A satellite modem and a position receiver ride above the main circuit board of an underwater glider. They need a support that lifts off when the board is serviced. The datum is the middle of the board, x aft and y to starboard.

- Four M3 threaded posts rise from the board's corners at (±68, ±50).
- Modem: 100 × 56 × 18 mm, 170 g, centred at (5, -14). Four M3 threads in its underside at (-39, -36), (-39, 8), (49, -36) and (49, 8).
- Receiver: 44 × 24 × 9 mm, 15 g, centred at (5, 33). Two M3 threads in its underside at (-12, 33) and (22, 33).
- Cables come up past the long edges, so the support may reach no further than 60 from the middle on either side.
- Dry air, with knocks of 2 g.
- 30 a year.

Both radios have threads underneath, so they are screwed on from below before the shelf goes in. A flat sheet with ten holes is enough, and it comes finished from the laser, with no bends.

The two radios weigh 185 g, which at 2 g is 3.6 N over four posts. Sheet of 2 mm carries that easily; I choose 5052-H32 aluminium.

The outline is 146 × 110 mm with 5 mm corners. It leaves 5 mm from each post's centre to the edge, holds both radios fully, and keeps clear of the cables at the sides. All ten holes are 3.4 mm, the usual clearance for M3, so one size serves posts and radios. Four screws from above release the shelf with the radios still on it.

The part in FreeCAD (millimetres):

```python
"""Radio shelf. The origin is the glider's nose tip, on its centre line, with x aft, y to starboard and z up:
the middle of the board is at x = 625, y = 0, and the shelf's underside at z = 53.6."""

import FreeCAD as App
import Part
from FreeCAD import Vector

CLEARANCE = {2: 2.4, 2.5: 2.9, 3: 3.4, 4: 4.5, 5: 5.5, 6: 6.6}  # ISO 273, medium

TRAY_Z, TRAY = 15, 4
BOARD = 1.6
MAIN_BOARD_X, MAIN_BOARD, BOARD_HOLES_APART = 625, (146, 110), (136, 100)
BOARD_POSTS = [(MAIN_BOARD_X + u * BOARD_HOLES_APART[0] / 2, v * BOARD_HOLES_APART[1] / 2) for u in (1, -1) for v in (1, -1)]
TRAY_TOP, BOARD_STANDOFF, SHELF_STANDOFF, SHELF = TRAY_Z + TRAY, 8, 25, 2
MAIN_BOARD_Z = TRAY_TOP + BOARD_STANDOFF
SHELF_Z = MAIN_BOARD_Z + BOARD + SHELF_STANDOFF
MODEM_AT = (630, -14)
GPS_AT = (630, 33)
MODEM_HOLES = [(MODEM_AT[0] + u, MODEM_AT[1] + v) for u in (44, -44) for v in (22, -22)]
GPS_HOLES = [(GPS_AT[0] + u, GPS_AT[1]) for u in (17, -17)]

length, width = MAIN_BOARD
shelf = Part.makeBox(length, width, SHELF, Vector(MAIN_BOARD_X - length / 2, -width / 2, SHELF_Z))
shelf = shelf.makeFillet(5, [e for e in shelf.Edges if e.BoundBox.ZLength > SHELF / 2])

holes = [Part.makeCylinder(CLEARANCE[3] / 2, SHELF + 2, Vector(x, y, SHELF_Z - 1))
         for x, y in BOARD_POSTS + MODEM_HOLES + GPS_HOLES]

result = shelf.cut(holes)
Part.show(result)
```
